- Turning front plate of a reducer, to which the customer's arm is bolted. Depths run back from its front face.
- Arm: 76 mm pilot, twelve M8 screws on a 116 mm circle, the first 15° from a drive pin.
- Outside: a seal's lip runs on 134 mm between depths 3 and 18. A bearing of 130 mm bore sits at 18 to 30, with a 0.5 mm shim before it.
- Inside: a bearing 78 mm outside at 10 to 20, and an 80 × 7 mm seal at 21.5 to 28.5. The seal's lip runs on a sleeve, whose 74 mm flange turns behind the seal at 29 to 30.
- Six drive pins, 13.996 mm thick and fixed in a rear plate, come through on a 109 mm circle, flush with the front. Midway between them, six posts with M10 threads end at depth 30.
- The plate must come off for service without disturbing the pins.
- Torque 412 Nm, 1,236 Nm briefly. 400 a year.

Each pin hole comes within 3.5 mm of the outer bearing's seat, so a pressed pin would swell that seat. The holes are therefore 14.000 mm and slide over the pins. They go right through, so a puller on the M8 threads can push against the pin ends to draw the plate off.

The plate is turned from tempered 42CrMo4 tube, then drilled, tapped and ground. With so little play the holes must line up with those in the rear plate, so they are jig ground with the two plates screwed together, each within a 0.01 mm zone. Both plates get the pair's number etched inside, beside the first pin hole, as they fit only each other and only that way round. Neither is replaced singly.

The M10 heads sink into 16.5 mm counterbores, 10 mm deep, and leave the front flat for the arm. The M8 threads are 12 mm deep, and their drill points end at about 17 mm, just before the bearing seat begins. The 76 mm opening leaves a 1 mm shoulder in front of the inner bearing.

CAD program (build123d, mm):

```python
"""Output plate."""

import math
from build123d import *

EDGE = 0.5
SMALL_EDGE = 0.3
MOUTH = 0.4  # chamfer of tapped and reamed holes
SEAT = 0.01  # k5 under a bearing's inner ring
HOUSED = 0.02  # M7 or N7 round a bearing's outer ring
DRILL_POINT = 140
PITCH = {4: 0.7, 5: 0.8, 6: 1, 8: 1.25, 10: 1.5}
TAP_DRILL = {4: 3.3, 5: 4.2, 6: 5, 8: 6.8, 10: 8.5}
CLEARANCE = {5: 5.5, 6: 6.6, 10: 10.5}
COUNTERBORE = {5: (9.5, 7), 6: (11, 9), 10: (16.5, 10)}  # diameter, depth
MAIN_BORE = 130
MAIN_W = 12
CRANK_BEARING_D = 78
OUTPUT_D = 134
FRONT_SEAL_D = 80
FRONT_SEAL_W = 7
CRANK_SEAT_D = CRANK_BEARING_D - HOUSED
PLATE_T = 30
OPENING_D, OPENING_DEPTH = 76, 10
SEAL_FLANGE_T, SEAL_GAP = 1, 0.5  # the seal sleeve's flange turns this far behind the front seal's full width
FRONT_SEAL_AT = PLATE_T - SEAL_FLANGE_T - SEAL_GAP - FRONT_SEAL_W
TORQUE_PINS, PIN_CIRCLE, TORQUE_PIN_D = 6, 109, 14
SCREW_ANGLE = 180 / TORQUE_PINS  # from a pin
CARRIER_SCREW = 10
OUTPUT_HOLES, OUTPUT_CIRCLE, OUTPUT_SCREW = 12, 116, 8
OUTPUT_THREAD = 12
SHIM_T = 0.5


def polar(radius, angle):
    return radius * math.cos(math.radians(angle)), radius * math.sin(math.radians(angle))


def on_circle(diameter, angles):
    return [polar(diameter / 2, angle) for angle in angles]


def evenly(count, first=0):
    return [first + 360 * k / count for k in range(count)]


def contour(origin, *corners):
    """A turned contour as (radius, z), from corners (diameter, depth) or (diameter, depth, chamfer)."""
    plain = [Vector(corner[0] / 2, corner[1] - origin) for corner in corners]
    points = []
    for k, corner in enumerate(corners):
        if len(corner) == 2:
            points.append(plain[k])
        else:
            points += [plain[k] + (plain[n % len(plain)] - plain[k]).normalized() * corner[2] for n in (k - 1, k + 1)]
    return [(point.X, point.Y) for point in points]


PIN_PLACES = on_circle(PIN_CIRCLE, evenly(TORQUE_PINS))
PILLAR_PLACES = on_circle(PIN_CIRCLE, evenly(TORQUE_PINS, SCREW_ANGLE))
OUTPUT_PLACES = on_circle(OUTPUT_CIRCLE, evenly(OUTPUT_HOLES, 180 / OUTPUT_HOLES))
OUTPUT_PLATE_SECTION = contour(
    0,
    (OUTPUT_D, 0, EDGE), (OUTPUT_D, PLATE_T - MAIN_W - SHIM_T), (MAIN_BORE + SEAT, PLATE_T - MAIN_W - SHIM_T),
    (MAIN_BORE + SEAT, PLATE_T, EDGE),
    (FRONT_SEAL_D, PLATE_T, EDGE), (FRONT_SEAL_D, FRONT_SEAL_AT), (CRANK_SEAT_D, FRONT_SEAL_AT, SMALL_EDGE),
    (CRANK_SEAT_D, OPENING_DEPTH), (OPENING_D, OPENING_DEPTH), (OPENING_D, 0, EDGE))


def half_section(points):
    with BuildSketch(Plane.XZ) as sketch:
        with BuildLine():
            Polyline(*points, close=True)
        make_face()
    return sketch.sketch


def point_length(diameter):
    return diameter / 2 / math.tan(math.radians(DRILL_POINT / 2))


def core_depth(size, thread):
    return thread + 3 * PITCH[size]


def tapped_hole(size, thread, depth=None, mouth=MOUTH, core=None):
    """A tapped hole along +z, with its chamfered mouth and the drill's point."""
    core, depth = core or TAP_DRILL[size], depth or core_depth(size, thread)
    with BuildPart() as hole:
        revolve(half_section(contour(0, (0, 0), (size + 2 * mouth, 0), (size, mouth), (size, thread), (core, thread),
                                     (core, depth), (0, depth + point_length(core)))), Axis.Z)
    return hole.part


def plain_hole(diameter, depth, mouth=MOUTH):
    """A drilled or reamed hole along +z, with its chamfered mouth and the drill's point."""
    with BuildPart() as hole:
        revolve(half_section(contour(0, (0, 0), (diameter + 2 * mouth, 0), (diameter, mouth), (diameter, depth),
                                     (0, depth + point_length(diameter)))), Axis.Z)
    return hole.part


def from_front(places, z=0):
    return [Pos(x, y, z) for x, y in places]


def from_rear(places, z):
    return [Pos(x, y, z) * Rot(180, 0, 0) for x, y in places]


head_d, head_depth = COUNTERBORE[CARRIER_SCREW]
with BuildPart() as plate:
    revolve(half_section(OUTPUT_PLATE_SECTION), Axis.Z)
    with Locations(from_front(PIN_PLACES) + from_rear(PIN_PLACES, PLATE_T)):
        add(plain_hole(TORQUE_PIN_D, PLATE_T), mode=Mode.SUBTRACT)
    with Locations(from_rear(PILLAR_PLACES, 0)):
        CounterBoreHole(CLEARANCE[CARRIER_SCREW] / 2, head_d / 2, head_depth)
    with Locations(OUTPUT_PLACES):
        add(tapped_hole(OUTPUT_SCREW, OUTPUT_THREAD), mode=Mode.SUBTRACT)

result = plate.part
```
